Most control gear of a laminating machine is wired on the bench and then put into its cabinet as one unit. Design the plate that carries it. Positions are from the plate's centre, x across and y up.

- Cabinet: a front opening of 564 x 980 mm, and four M6 standoffs, 12 mm high, at (±260, ±425).
- Three mounting rails at y = 308, 118 and -82, and four wire ducts at y = 398, 218, 18 and -182. Each has two M4 screws at x = ±220.
- Servo drive: M4 screws at (10, -225) and (10, -399).
- Mains filter: M4 screws at (110, -245) and (110, -359).

The gear weighs about 12 kg. Screws go in from the front only, since the back is out of reach once the plate is mounted. The plate must be earthed through one of its fixings. Twelve a year.

Screws from the front only means threads in the plate itself. Thin steel sheet would need eighteen rivet nuts; a 6.35 mm aluminium plate takes M4 threads directly, with 1.6 diameters of engagement. It weighs 0.55 x 0.88 x 6.35 x 2.68 = 8.2 kg, so one person can still lift it in with the gear on.

I use 5052-H32, laser-cut, with the threads drilled and tapped in a jig. The surface stays bare, so an earth lug under one fixing screw makes contact without scraping off paint.

The plate is 550 x 880 mm. That passes the 564 mm opening with 7 mm on each side and leaves room above and below for cables.

The four fixing holes are 7 mm for M6 screws; the extra play takes up the tolerance of the bent cabinet. The corners are rounded to 4 mm to spare hands and wires.

CAD program (CadQuery, mm):

```python
"""Backplate."""

import cadquery as cq

SIDES = (-1, 1)
CLEARANCE = {2.5: 2.9, 3: 3.4, 4: 4.5, 5: 5.5, 6: 6.6, 8: 9}
BACKPLATE_W = 550
BACKPLATE_H = 880
BACKPLATE_T = 6.35
BACKPLATE_Z = 752
STANDOFFS = [(y * 260, BACKPLATE_Z + z * 425) for y in SIDES for z in SIDES]
DIN_Z = (1060, 870, 670)
DUCT_Z = (1150, 970, 770, 570)
RAIL_SCREWS = 440
DRIVE_AT, DRIVE_SIZE, FILTER_AT, FILTER_SIZE = (10, 440), (50, 160, 140), (110, 450), (60, 100, 45)

RAIL_FIXINGS = [(y * RAIL_SCREWS / 2, z) for z in DIN_Z for y in SIDES]
DUCT_FIXINGS = [(y * RAIL_SCREWS / 2, z) for z in DUCT_Z for y in SIDES]
UNIT_FIXINGS = [
    (at[0], at[1] + z * (size[1] / 2 + 7))
    for at, size in ((DRIVE_AT, DRIVE_SIZE), (FILTER_AT, FILTER_SIZE))
    for z in SIDES
]
BACKPLATE_HOLES = [(y, z - BACKPLATE_Z) for y, z in RAIL_FIXINGS + DUCT_FIXINGS + UNIT_FIXINGS]

plate = (
    cq.Workplane("XY")
    .box(BACKPLATE_W, BACKPLATE_H, BACKPLATE_T, centered=(True, True, False))
    .edges("|Z")
    .fillet(4)
    .faces(">Z")
    .workplane(origin=(0, 0, 0))
    .pushPoints([(y, z - BACKPLATE_Z) for y, z in STANDOFFS])
    .hole(CLEARANCE[6] + 0.4)
    .pushPoints(BACKPLATE_HOLES)
    .hole(4)
)

result = plate
```
